- Turns inside a captive plastic nut to raise a treadmill deck.
- Datum: screw axis, z from the gearbox's front face toward the free end, mm.
- Nut: right-hand single-start trapezoidal thread, 30°, 19 x 3.5, minor diameter 15.6. It is 51 long in a 62 sleeve, its centre travels from z 72 to 192, and it is run on from the free end.
- Bushes: bore 15 from z -1.5 to 8.5; bore 12 from z -45 to -37.
- Push: onto a hardened washer, bore 12.1, front face at z -28.
- Pull and torque: through a 5 mm dowel pin across the axis at z -20, in a gear of bore 15.
- Thrust 4.45 kN each way, 7 kN at stall; torque 7.3 N m, 11.5 at stall.
- Greased, open to dust, 50,000 a year.

The largest diameter is the thread's 19 mm, so I start from bright C45 bar of that size and leave the crest unturned. The thread is cut and then polished for the plastic nut, and the screw is blackened. Rolling the thread would shorten the cycle and is worth pricing at this volume.

Behind the thread, a 14.96 mm journal runs in the front bush and carries the gear. It steps down to 11.96 mm for the rear bush. The step between them is the push shoulder: 7,000 N on about 47 mm² is 149 MPa at stall.

In pull, the weakest section is at the cross hole: 7,000 N on about 100 mm² is 70 MPa. The hole is 0.015 mm under the pin's size, so the pin stays put.

The screw runs to z 232.5, which leaves 9.5 mm beyond the sleeve at full travel. A chamfered tip helps the nut on.

The part in CadQuery (millimetres):

```python
"""Lead screw."""

import math
import cadquery as cq

PRESS = 0.015                           # a hole under its m6 pin
THRUST, THRUST_Z, BACKING = (12, 26, 4), -36, (25, 4)    # needle thrust bearing: bore, outside, length; its rear face; the hardened washer in front of it: outside, thickness
BUSH_Z = -45
THREAD_D, PITCH, FLANK = 19, 3.5, 15
ROOT_D = 15.2
SCREW_GAP = 1.8
THREAD_FROM, TIP, TIP_D = 14, 232.5, 12.6
CENTRE_D, CENTRE_DEPTH = 2.5, 2.2
JOURNAL_D, TAIL_D = 14.96, 11.96
CROSS_PIN_D = 5
CROSS_PIN_Z = -20
tan = lambda degrees: math.tan(math.radians(degrees))


def groove_width(gap, d, floor_d):
    """The width at diameter d of a thread groove whose floor lies at floor_d."""
    pitch_d = THREAD_D - PITCH / 2
    return gap + (d - pitch_d) * math.copysign(tan(FLANK), pitch_d - floor_d)


def thread_turn(gap, floor_d, open_d):
    """One turn of a thread groove, which starts on +x at z = 0."""
    floor, mouth = groove_width(gap, floor_d, floor_d) / 2, groove_width(gap, open_d, floor_d) / 2
    path = cq.Wire.makeHelix(PITCH, PITCH, THREAD_D / 2)
    return (
        cq.Workplane("XZ")
        .polyline([(floor_d / 2, -floor), (open_d / 2, -mouth), (open_d / 2, mouth), (floor_d / 2, floor)])
        .close()
        .sweep(cq.Workplane(obj=path), isFrenet=True)
    )


SHOULDER_Z = THRUST_Z + THRUST[2] + BACKING[1]
TAIL_END = BUSH_Z + 0.5
SCREW_PROFILE = [
    (0, TIP - CENTRE_DEPTH), (CENTRE_D / 2, TIP), (TIP_D / 2, TIP), (THREAD_D / 2, TIP - 2.2), (THREAD_D / 2, THREAD_FROM + 2), (JOURNAL_D / 2, THREAD_FROM),
    (JOURNAL_D / 2, SHOULDER_Z + 0.3), (JOURNAL_D / 2 - 0.3, SHOULDER_Z), (TAIL_D / 2, SHOULDER_Z),
    (TAIL_D / 2, TAIL_END + 0.8), (TAIL_D / 2 - 0.8, TAIL_END), (0, TAIL_END),
]


def make_lead_screw():
    screw = cq.Workplane("XZ").polyline(SCREW_PROFILE).close().revolve(360, (0, 0), (0, 1))
    turn = thread_turn(SCREW_GAP, ROOT_D, THREAD_D + 0.6).val()
    groove = cq.Workplane().newObject([
        turn.moved(cq.Location(cq.Vector(0, 0, k * PITCH)))
        for k in range(int(THREAD_FROM / PITCH) - 1, int(TIP / PITCH) + 1)
    ])
    cross_pin = (
        cq.Workplane("YZ", origin=(0, 0, CROSS_PIN_Z))
        .circle((CROSS_PIN_D - PRESS) / 2)
        .extrude(THREAD_D / 2, both=True)
    )
    return screw.cut(groove).cut(cross_pin)


result = make_lead_screw()
```
